We need a bearer for the shaft on which a delivery robot's two sprung wheel arms swing. Two blocks hold the shaft under the chassis, one near each arm.

Datum is the shaft's axis. The shaft is 16 mm in diameter, ground, and must neither turn nor slide in the block. The chassis underside is 36 mm above the axis. Two M6 screws go up into it, 25 and 63 mm behind the axis. The arm's bush flange runs 0.2 mm off the block's outer face, so that face must be flat and square to the shaft. A hatch lies 19.8 mm ahead of the axis, just under the chassis.

One wheel pushing alone at peak torque puts 230 N on the bore, fore or aft. Expect splashes from mopped floors. 1,200 a year.

The block hangs the shaft 36 mm below two screws that both lie behind it, so it becomes an L: a boss round the bore and an ear running back under the chassis. One profile, 20 mm thick, can be milled from 6061 flat bar, with the bore and holes following.

The boss is 26 mm wide, which leaves 5 mm of wall beside the 16 mm bore and 6.8 mm to the hatch. Below the bore it is 7 mm deep, enough thread for an M6 set screw that holds the shaft.

The ear is 14 mm thick. 230 N × 36 mm = 8.3 N m; at a screw hole 13.4 mm of width remains, so the stress is about 19 MPa. A 6 mm radius eases the corner between boss and ear. The bore has a 0.5 mm lead-in at each end for the shaft.

The part in FreeCAD (millimetres):

```python
"""Pivot block."""

import FreeCAD as App
import Part
from FreeCAD import Vector

CLEAR = {3: 3.4, 4: 4.5, 5: 5.5, 6: 6.6}  # clearance holes, ISO 273 medium
BODY_Z = 110
CHASSIS_T = 4
CHASSIS_Z = BODY_Z - CHASSIS_T
PIVOT_Z = 70
PIVOT_D = 16
BLOCK_T = 20
BLOCK_EAR = 14
BLOCK_W = 26
BLOCK_BOSS = 15
BLOCK_SCREWS = [(0, 25), (0, 63)]  # behind the pivot


def outline(points):
    """A polygon."""
    return Part.Face(Part.makePolygon(points + points[:1]))


def pivot_bore(d, width):
    """A reamed bore along the pivot, with a lead-in at each end."""
    r, half = d / 2, width / 2
    points = [(-half, 0), (half, 0), (half, r + 0.5), (half - 0.5, r), (0.5 - half, r), (-half, r + 0.5)]
    return outline([Vector(x, y, 0) for x, y in points]).revolve(Vector(0, 0, 0), Vector(1, 0, 0), 360)


def block_outline():
    """(y, z) from the pivot, anticlockwise."""
    top, end, half, flat = CHASSIS_Z - PIVOT_Z, BLOCK_SCREWS[1][1] + 9, BLOCK_W / 2, 7
    return [(end, top), (-half, top), (-half, -flat), (-flat, -BLOCK_BOSS), (flat, -BLOCK_BOSS), (half, -flat), (half, top - BLOCK_EAR), (end, top - BLOCK_EAR)]


corners = block_outline()
block = outline([Vector(-BLOCK_T / 2, y, z) for y, z in corners]).extrude(Vector(BLOCK_T, 0, 0))

# inside corner under the ear
corner = Vector(0, BLOCK_W / 2, CHASSIS_Z - PIVOT_Z - BLOCK_EAR)
block = block.makeFillet(6, [e for e in block.Edges if e.CenterOfMass.distanceToPoint(corner) < 0.01])

cuts = [pivot_bore(PIVOT_D, BLOCK_T)]
for x, y in BLOCK_SCREWS:
    cuts.append(Part.makeCylinder(CLEAR[6] / 2, CHASSIS_Z - PIVOT_Z, Vector(x, y, 0)))
cuts.append(Part.makeCylinder(3, BLOCK_BOSS, Vector(0, 0, -BLOCK_BOSS)))  # M6 set screw
for tool in cuts:
    block = block.cut(tool)

result = block.removeSplitter()
Part.show(result)
```
